A pair of these posts holds a card cage inside a steel cabinet and helps support its roof. Each stands on a 2 mm base and reaches the roof's underside, 794 mm above. The base has a slot for locating it, 16.25 x 2.25 mm, centred 1 mm behind the post's front face. The cage's ears are fixed to that face on its centre line with M4 screws, 377.9 and 600.1 mm above the base; other units on a 44.45 mm rack pitch may follow. A duct wall is welded against the post's edge, 18 mm from the centre line. Seating a card pushes the cage back with up to 120 N, of which one post may take 100 N, and the loaded cage weighs 5 kg. With 150 cabinets a year, 300 posts are needed.

The push on the cards bends the post, so depth front to back is what counts. I fold a channel from 2 mm DC01 steel, 36 mm wide to meet the duct and 25 mm deep. Its second moment is about 10,400 mm⁴. With 100 N at mid height on a 794 mm span, it gives 100 x 794³ / (48 x 210,000 x 10,400) = 0.5 mm. A flat strip of the same width and sheet would bend by more than 100 mm.

The laser also cuts a tab at the foot, 16 mm wide and 2 mm long. It drops into the base's slot with 0.25 mm of play, so the post places itself for welding.

Sheet this thin won't hold a useful M4 thread, so the front has 5.4 mm holes for clinch nuts. There are 13 on the rack pitch, from 600.1 mm downward, and two of them serve the cage. The post is powder coated with the body.

The part in CadQuery (millimetres):

```python
"""Upright. Its z counts from the floor under the cabinet, 17 mm below the top of the base that it stands on."""

import cadquery as cq

T, R = 2, 2  # thickness and inner bend radius
CLINCH_HOLE = 5.4
HEIGHT = 813
FLOOR_GAP = 15
UPRIGHT_W = 36
UPRIGHT_D = 25
RACK_UNIT = 44.45
UPRIGHT_TAB = 16
CAGE_Z = 506
EAR_SCREWS = 5 * RACK_UNIT
UP = (True, False, False)

length = HEIGHT - FLOOR_GAP - 2 * T
inside = (
    cq.Workplane("XY", origin=(0, T, FLOOR_GAP + T))
    .box(UPRIGHT_W - 2 * T, UPRIGHT_D - T, length, centered=UP)
    .edges("|Z and <Y")
    .fillet(R)
)
# a tab for the base's slot
tab = cq.Workplane("XY", origin=(0, 0, FLOOR_GAP)).box(UPRIGHT_TAB, T, T, centered=UP)

result = (
    cq.Workplane("XY", origin=(0, 0, FLOOR_GAP + T))
    .box(UPRIGHT_W, UPRIGHT_D, length, centered=UP)
    .edges("|Z and <Y")
    .fillet(R + T)
    .cut(inside)
    .union(tab)
    .copyWorkplane(cq.Workplane("XZ"))
    .pushPoints([(0, CAGE_Z + EAR_SCREWS / 2 - k * RACK_UNIT) for k in range(13)])
    .hole(CLINCH_HOLE, T)
)
```
